The rear wheel of a small tracked robot carries the track round and isn't driven. It turns at up to 400 rpm, indoors, and nobody will oil it.

Its axle is a steel shoulder, 4.8 mm in diameter and 8.2 mm long, between a 7 mm washer and a head 7 mm across and 3 mm high. Outward from the washer's face, the track's mid-plane is at 5.4 mm and the robot's width limit at 13.1 mm. Behind the washer a frame boss fills a radius of 7 mm, and a frame wall stands 4.4 mm back.

The track is 14.5 mm wide. Its inner face runs at radius 17.5, with a pitch of 9.6 mm at radius 18.4. It has two rows of lugs, half a pitch apart, and a 2.1 mm groove between. The lugs are 3.2 mm high, 5.8 mm long at the root and 2.6 at the tip.

Each of the track's two runs pulls with up to 8.7 N. We need 40,000 a year.

Acetal runs dry on steel, and the load is small: 17.4 N on 4.8 x 7.8 mm is 0.46 MPa. So the wheel needs no separate bearing, and its bore is moulded on a core pin.

The bore is 5.0 mm, for 0.2 mm of play. The hub's running length is 7.8 mm, so 0.4 mm of end play remains on the shoulder. The bolt's head sinks into a well 7.5 mm across, which keeps it inside the track's width. The hub is 10.5 mm thick outside, to leave 1.5 mm round that well.

Twelve teeth a row follow from 2π x 18.4 / 9.6. The two rows are staggered like the lugs, and a 1.6 mm rib between them runs in the track's groove. The mould parts at this rib, and the teeth draft away from it. The rim is hollow, 11.3 mm in radius, so it passes round the boss. Its inner edge carries twelve small blocks.

The part in FreeCAD (millimetres):

```python
"""Idler sprocket; z = 0 is the track's mid-plane, 5.4 mm outward from the washer's face."""

import math

import FreeCAD as App
import Part
from FreeCAD import Vector

DRAFT = 0.5
SPROCKET_R, SPROCKET_TEETH, RIM_R, RIM_BORE_R, CROWN_END, CROWN_W = 17.5, 12, 13.3, 11.3, 8, 3.4
WEB, RIM_IN, RIM_OUT, LEAN = 1.6, 5.2, 5.7, 0.1
TOOTH_W, TOOTH_R, TOOTH_END, TOOTH_BEVEL = 3.6, 17.4, 5, 1.5
IDLER_HUB_D, IDLER_HUB_IN, IDLER_BORE, WELL_D, WELL_Z, LEAD_IN = 10.5, 5.1, 5, 7.5, 2.7, 0.3

ORIGIN = Vector(0, 0, 0)
Z_AXIS = Vector(0, 0, 1)


def turned(*points):
    """A closed (radius, z) outline revolved about the Z axis."""
    outline = [Vector(r, 0, z) for r, z in points]
    face = Part.Face(Part.makePolygon(outline + outline[:1]))
    return face.revolve(ORIGIN, Z_AXIS, 360)


def tooth_outline(inset, z):
    """The tooth's rounded rectangle at height z, drawn in by inset on every side."""
    corner_r = TOOTH_W / 3
    middle = (TOOTH_R + RIM_BORE_R) / 2
    dx = (TOOTH_R - RIM_BORE_R) / 2 - corner_r
    dy = TOOTH_W / 2 - corner_r
    arcs = [
        Part.makeCircle(corner_r - inset, Vector(middle + x, y, z), Z_AXIS, angle, angle + 90)
        for x, y, angle in ((dx, dy, 0), (-dx, dy, 90), (-dx, -dy, 180), (dx, -dy, 270))
    ]
    edges = []
    for arc, following in zip(arcs, arcs[1:] + arcs[:1]):
        edges.append(arc)
        edges.append(Part.makeLine(arc.Vertexes[-1].Point, following.Vertexes[0].Point))
    return Part.Wire(edges)


def sprocket_blank(hub_d, nose_d, hub_in):
    """Guide rib, rim, two staggered rows of teeth, crown and hub; +z points away from the body."""
    rim = turned(
        (RIM_BORE_R - LEAN, 0),
        (RIM_BORE_R, -CROWN_END),
        (RIM_R, -CROWN_END),
        (RIM_R + LEAN, 0),
        (RIM_R, RIM_OUT),
        (RIM_BORE_R, RIM_OUT),
    )
    nose = turned((0, -hub_in), (nose_d / 2, -hub_in), (nose_d / 2 + LEAN, 0), (0, 0))
    hub = turned((0, 0), (hub_d / 2 + LEAN, 0), (hub_d / 2, RIM_OUT), (0, RIM_OUT))
    web = Part.makeCylinder(SPROCKET_R, WEB, Vector(0, 0, -WEB / 2))
    wheel = web.multiFuse([rim, nose, hub]).removeSplitter()

    # Round the web into the hub and the rim's bore
    corners = [
        e
        for e in wheel.Edges
        if isinstance(e.Curve, Part.Circle)
        and abs(abs(e.Curve.Center.z) - WEB / 2) < 1e-3
        and e.Curve.Radius < RIM_BORE_R
    ]
    wheel = wheel.makeFillet(WEB / 2, corners)

    # Two staggered rows of teeth, bevelled at the tips
    inset = TOOTH_END * math.tan(math.radians(DRAFT))
    tooth = Part.makeLoft([tooth_outline(0, 0), tooth_outline(inset, TOOTH_END)], True, True)
    envelope = turned(
        (RIM_R - 1, -TOOTH_END),
        (SPROCKET_R - TOOTH_BEVEL, -TOOTH_END),
        (SPROCKET_R, -TOOTH_END + TOOTH_BEVEL),
        (SPROCKET_R, TOOTH_END - TOOTH_BEVEL),
        (SPROCKET_R - TOOTH_BEVEL, TOOTH_END),
        (RIM_R - 1, TOOTH_END),
    )
    tooth = tooth.common(envelope)
    mirrored = tooth.mirror(ORIGIN, Z_AXIS)
    pitch = 360 / SPROCKET_TEETH
    teeth = []
    for i in range(SPROCKET_TEETH):
        teeth.append(mirrored.rotated(ORIGIN, Z_AXIS, i * pitch))
        teeth.append(tooth.rotated(ORIGIN, Z_AXIS, (i + 0.5) * pitch))
    wheel = wheel.multiFuse(teeth).removeSplitter()

    # Crown: the rim's inner end is cut away between the dogs
    crown_h = CROWN_END - RIM_IN
    crown = Vector(0, 0, -CROWN_END)
    dog = Part.makeBox(3, CROWN_W, crown_h, Vector(RIM_R - 1 - 3 / 2, -CROWN_W / 2, -CROWN_END))
    dogs = [dog.rotated(ORIGIN, Z_AXIS, i * pitch) for i in range(SPROCKET_TEETH)]
    gaps = (
        Part.makeCylinder(SPROCKET_R, crown_h, crown)
        .cut(Part.makeCylinder(RIM_BORE_R - 1, crown_h, crown))
        .cut(dogs)
    )
    return wheel.cut(gaps)


# Running bore, and a well for the bolt's head
bore = Part.makeCylinder(IDLER_BORE / 2, IDLER_HUB_IN + WELL_Z, Vector(0, 0, -IDLER_HUB_IN))
well = Part.makeCylinder(WELL_D / 2, RIM_OUT - WELL_Z, Vector(0, 0, WELL_Z))
lead_in = Part.makeCone(
    IDLER_BORE / 2, IDLER_BORE / 2 + LEAD_IN, LEAD_IN, Vector(0, 0, WELL_Z - LEAD_IN)
)
sprocket = (
    sprocket_blank(IDLER_HUB_D, IDLER_HUB_D, IDLER_HUB_IN)
    .cut(well)
    .cut(bore)
    .cut(lead_in)
    .removeSplitter()
)

result = sprocket
Part.show(result)
```
